Panel for four emergency brake-release buttons on the back of a robot's turning frame. All positions are from its centre, x across and y up.

- It closes a window 62 × 124 mm in a casting. The milled face round the window measures 98 × 166 mm and has M6 threads at x ±39, y 0 and ±73. A 2 mm rubber gasket lies between.
- Four sealed push buttons with 16 mm threads sit at x 0, y ±12 and ±36.
- Their circuit board, 54 × 114 mm, stands 20 mm behind the panel on M3 studs at x ±21, y ±51.
- A 6 mm guard plate lies on the front, under the same M6 screws.
- The hall is hosed down, and the joint must hold IP67.
- Loads: a thumb's push, and the gasket's pressure between screws.
- 300 a year.

A flat plate is all this needs, so it is laser cut from S235 and powder coated, with its threads masked. I make it 96 × 164 mm with 8 mm corners, just inside the milled face.

The thickness has two jobs. The screws stand up to 78 mm apart, and the plate must press the gasket evenly between them. It must also hold the board's studs. At 4 mm it is stiff, and M3 threads tapped straight through have eight pitches, so no nuts or welded studs are needed. But these four threads lead from the wet front to the inside of the gasket, and the guard plate lies over them without a seal. With dry studs the panel would miss IP67, so the studs go in with sealing thread locker on all eight pitches, which fills the threads and shuts that way. The locker needs threads free of oil and powder, and a day to cure before the panel is hosed.

The button holes are 16.3 mm, which gives the threads a little play while the buttons' own seals cover the gap. The six screw holes are 6.6 mm. They lie at least 8 mm outside the window's edge, which leaves nearly 5 mm of gasket between hole and window.

CAD program (CadQuery, mm):

```python
"""Brake panel."""

import cadquery as cq

CLEAR = {3: 3.4, 4: 4.5, 5: 5.5, 6: 6.6, 8: 9, 10: 11, 12: 13.5, 16: 17.5}
PANEL_PLAY = 0.3  # laser-cut holes for sockets and buttons are so much over size


def grid(xs, ys):
    return [(x, y) for x in xs for y in ys]


COVER = 4
PANEL = (96, 164)
PANEL_SCREWS = grid((-39, 39), (-73, 0, 73))
BUTTONS = grid((0,), (36, 12, -12, -36))
BUTTON_D = 16
BRAKE_BOARD_HOLES = grid((-21, 21), (-51, 51))

result = (
    cq.Workplane("XY")
    .box(*PANEL, COVER, centered=(True, True, False))
    .edges("|Z")
    .fillet(8)
    .faces(">Z")
    .workplane(origin=(0, 0, 0))
    .pushPoints(PANEL_SCREWS)
    .hole(CLEAR[6])
    .pushPoints(BUTTONS)
    .hole(BUTTON_D + PANEL_PLAY)
    .pushPoints(BRAKE_BOARD_HOLES)
    .hole(3)  # they open inside the gasket: the studs go in with sealing thread locker, on the full length
)
```
